Positions are measured along the axis from midway between the two bearings.

- Drives the two toothed belts of an indexing conveyor.
- Two pulleys, bore 25 mm, centred at -85 and +85 mm. Each has a 10 mm rim and a 14 mm hub on its outer side, and takes a parallel key 8 x 7 x 20 mm.
- Two ball bearings, 20 x 42 x 12 mm, with their inner faces at -110 and +110 mm. Their inner rings are pressed on and locate the shaft endways.
- A clamping coupling, bore 20 mm, grips from +130 to +150 mm and must slide on by hand.
- Torque: 11 N·m rated, 22 N·m peak, shared by the pulleys. Each belt pulls sideways with up to 600 N.
- Indoors, dry, starting and stopping all day.
- 12 a year.

Bearings and pulleys set two diameters: 25 mm between the shoulders at ±110 mm, and 20 mm outside them. The step locates both bearings, so no rings or collars are needed.

C45 bright bar is turned at both ends; the middle keeps its drawn surface. At 22 N·m the 20 mm end sees 16 x 22,000 / (π x 20³) = 14 MPa. A belt's 600 N acts 31 mm from the bearing's centre and bends the 25 mm section with about 12 MPa. Both are low for this steel.

The journals are 20.01 mm for the pressed rings. Beyond the bearing the driven end drops to 19.96 mm, so the coupling slides on and the bearing passes freely to its seat. The other end stops 1 mm past its bearing.

Two milled keyseats, 20 mm long and 4 mm deep, are centred at ±92 mm, under both rim and hub. They lie on one line, so one setting cuts both.

The model, in CadQuery:

```python
"""Long drive shaft."""

import cadquery as cq

KEYS = {10: (3, 3, 1.8), 14: (5, 5, 3), 20: (6, 6, 3.5), 25: (8, 7, 4), 40: (12, 8, 5)}
KEY_L = 20
LEAD_IN = 0.5
SLIP = 0.04
TRACK = 85
SHAFT_D = 25
SHOULDER_A = 110
SHAFT_NOSE = 40
BEARING_6004 = (20, 27, 42, 12)
JOURNAL = BEARING_6004[0]
BEARING_W = BEARING_6004[3]
LANE_HUB = (45, 14)


def keyseat(d, places, length=KEY_L):
    wide, _, sunk = KEYS[d]
    return (
        cq.Workplane("YZ")
        .workplane(offset=d / 2 - sunk)
        .pushPoints([(0, z) for z in places])
        .slot2D(length, wide, 90)
        .extrude(sunk)
    )


def half_section(points):
    """The outline (radius, z) of a turned piece."""
    return cq.Workplane("XZ").polyline(points).close()


def shaft_end(shoulder, nose):
    """From the shoulder outward: the bearing's k6 journal, and a slip seat for a hub if the end is driven."""
    journal, slip = JOURNAL / 2 + 0.005, (JOURNAL - SLIP) / 2
    if not nose:
        return [(journal, shoulder), (journal, shoulder + BEARING_W), (journal - 1, shoulder + BEARING_W + 1), (0, shoulder + BEARING_W + 1)]
    return [(journal, shoulder), (journal, shoulder + BEARING_W), (slip, shoulder + BEARING_W + 1), (slip, shoulder + nose - 1), (slip - 1, shoulder + nose), (0, shoulder + nose)]


def shaft(halves, shoulder, noses, keys):
    low, high = (half + shaft_end(shoulder, nose) for half, nose in zip(halves, noses))
    part = half_section([(r, -z) for r, z in reversed(low)] + high).revolve(360, (0, 0), (0, 1))
    for size, places, length in keys:
        part = part.cut(keyseat(size, places, length))
    return part


PULLEY_KEY = LANE_HUB[1] / 2
shoulder = SHOULDER_A
nose = SHAFT_NOSE
keys = [-TRACK - PULLEY_KEY, TRACK + PULLEY_KEY]

result = shaft([[(SHAFT_D / 2, shoulder - LEAD_IN), (SHAFT_D / 2 - LEAD_IN, shoulder)]] * 2, shoulder, (0, nose), [(SHAFT_D, keys, KEY_L)])
```
